A connector box stands on a motor's frame, and its leads drop through a milled slot into the motor. One piece is to seal the box to the frame and keep the leads off the slot's edges.

Datum: the box's centre on the frame's flat top, x rearward. The box is about 44 square there and is held 0.8 above the frame. The frame ends at x = 12; the part behind it must come away without disturbing the seal. Four M4 screws pass at x = -14.5 and 6.5, y = ±9. The slot is 13 x 28 with 4.5 corners, centred at x = -4, long across the motor. The metal is 13.5 deep at its middle and 14.5 at its ends. The leads reach 11.3 to each side of the middle.

Expect oil mist and hose water (IP65), and 3,000 a year.

Seal and grommet become one nitrile moulding: nitrile stands oil, and a single piece cannot be left out or slip down the slot.

The flat part is 1 mm thick and is squeezed to 0.8 mm. It measures 34 x 44 mm and stops at the frame's end, so it never bridges the joint behind. The screw holes are 4.5 mm, which leaves 1.75 mm of rubber between them and the slot.

A collar of 0.9 mm wall hangs from it and lines the slot. It narrows by 0.5 degrees, which helps it into the slot and out of the mould. At 14 mm long it passes right through the middle of the wall. Toward the slot's two ends up to half a millimetre of metal stays bare below it, but the collar's wall holds the leads about 0.9 mm off that edge.

The model, in build123d:

```python
"""Pedestal gasket. It lies on the frame alone, and ends at the rear bracket."""

from build123d import *

CLEARANCE = {3: 3.4, 4: 4.5, 5: 5.5, 6: 6.6}  # ISO 273 medium
GASKET = 1
FRAME_END = 130
PEDESTAL_AT = 118
PEDESTAL = 45
PEDESTAL_R = 4
PEDESTAL_SCREWS = [(x, y) for x in (-14.5, 6.5) for y in (-9, 9)]  # M4, from the pedestal's centre
LEAD_SLOT_AT, LEAD_SLOT, LEAD_SLOT_R = -4, (13, 28), 4.5
GROMMET_WALL, GROMMET_LONG = 0.9, 14  # the pedestal gasket's collar, which lines the slot
LINER_DRAFT = 0.5


def facing_down(z):
    return Location((0, 0, z), (180, 0, 0))


def lead_slot(inset=0, z=0):
    with BuildSketch(Plane(facing_down(z))) as slot:
        with Locations((LEAD_SLOT_AT, 0)):
            RectangleRounded(*(size - 2 * inset for size in LEAD_SLOT), LEAD_SLOT_R - inset)
    return slot.sketch


def grommet_way():
    with BuildPart() as way:
        extrude(lead_slot(GROMMET_WALL, GASKET), GASKET + GROMMET_LONG, taper=LINER_DRAFT)
    return way.part


front, rear = 0.5 - PEDESTAL / 2, FRAME_END - PEDESTAL_AT
with BuildPart() as gasket:
    with BuildSketch():
        with Locations(((front + rear) / 2, 0)):
            RectangleRounded(rear - front, PEDESTAL - 1, PEDESTAL_R)
    extrude(amount=GASKET)
    extrude(lead_slot(), GROMMET_LONG, taper=LINER_DRAFT)
    add(grommet_way(), mode=Mode.SUBTRACT)
    with Locations(*PEDESTAL_SCREWS):
        Hole(CLEARANCE[4] / 2)

result = gasket.part
```
